Four a year of these pivots are wanted for a bridge inspection robot, whose arm hangs in a yoke from one pivot on each side. The yoke ends in an aluminium block 60 mm thick with a 40 mm bore; its outer face is 120 mm high round the bore. Inside the block come shims, 1 to 5 mm as the welded yoke needs, and then a spherical bearing in the arm, with an inner ring of 40 mm bore and 28 mm width. The pivot carries 17 kN across its axis while the yoke swings 1° each way on the bearing. It is fitted from outside, must not work out, and stands in salt air.

Block, thickest shims and ring add up to 60 + 5 + 28 = 93 mm. I make the shank 100 mm long with a 2 mm lead-in at its end, so the ring is always on full diameter. It is 39.96 mm thick, which slides into both bores by hand.

The load acts at the ring's middle, up to 19 mm from the block: 17 kN × 19 mm = 323 N m, or about 52 MPa in the shank. Plain 316 is enough, and it doesn't rust. In salt air it does make the aluminium round it corrode, though, and the oxide can seize the pin in its bore. So the shank and the underside of the head are coated with non-setting jointing paste before the pin goes in.

For holding, I turn a head 84 mm across and 10 mm thick from the same bar. Three 9 mm holes on a 62 mm circle take M8 screws into the block. They keep the pin from turning as well, so the movement stays in the bearing and doesn't wear the aluminium bore.

The model, in build123d:

```python
"""Yoke pin."""

import math
from build123d import *

CLEAR = {3: 3.4, 4: 4.5, 5: 5.5, 6: 6.6, 8: 9, 10: 11, 12: 13.5, 16: 17}  # clearance holes
STUB_D, STUB_FIT, STUB_HEAD, STUB_PCD, STUB_L = 40, 0.04, (84, 10), 62, 100
BASE = (Align.CENTER, Align.CENTER, Align.MIN)


def polar(r, angle, centre=(0, 0)):
    return centre[0] + r * math.cos(math.radians(angle)), centre[1] + r * math.sin(math.radians(angle))


STUB_HOLES = [polar(STUB_PCD / 2, 90 + 120 * k) for k in range(3)]


def outline(corners, radius=0):
    """A polygon with rounded corners."""
    with BuildSketch() as flat:
        with BuildLine():
            Polyline(*corners, close=True)
        make_face()
        if radius:
            fillet(flat.vertices(), radius)
    face = flat.sketch.face()
    return face if face.normal_at().Z > 0 else -face


def turned(profile):
    """A round piece about z from its half section (radius, z)."""
    with BuildPart() as piece:
        with BuildSketch(Plane.XZ):
            add(outline(profile))
        revolve(axis=Axis.Z)
    return piece.part


def stub_profile():
    r, head, high = (STUB_D - STUB_FIT) / 2, STUB_HEAD[0] / 2, STUB_HEAD[1]
    return [(0, high), (head - 1, high), (head, high - 1), (head, 0), (r, 0), (r, 2 - STUB_L), (r - 2, -STUB_L), (0, -STUB_L)]


with BuildPart() as pin:
    add(turned(stub_profile()))
    with Locations(*STUB_HOLES):
        Cylinder(CLEAR[8] / 2, STUB_HEAD[1], align=BASE, mode=Mode.SUBTRACT)

result = pin.part
```
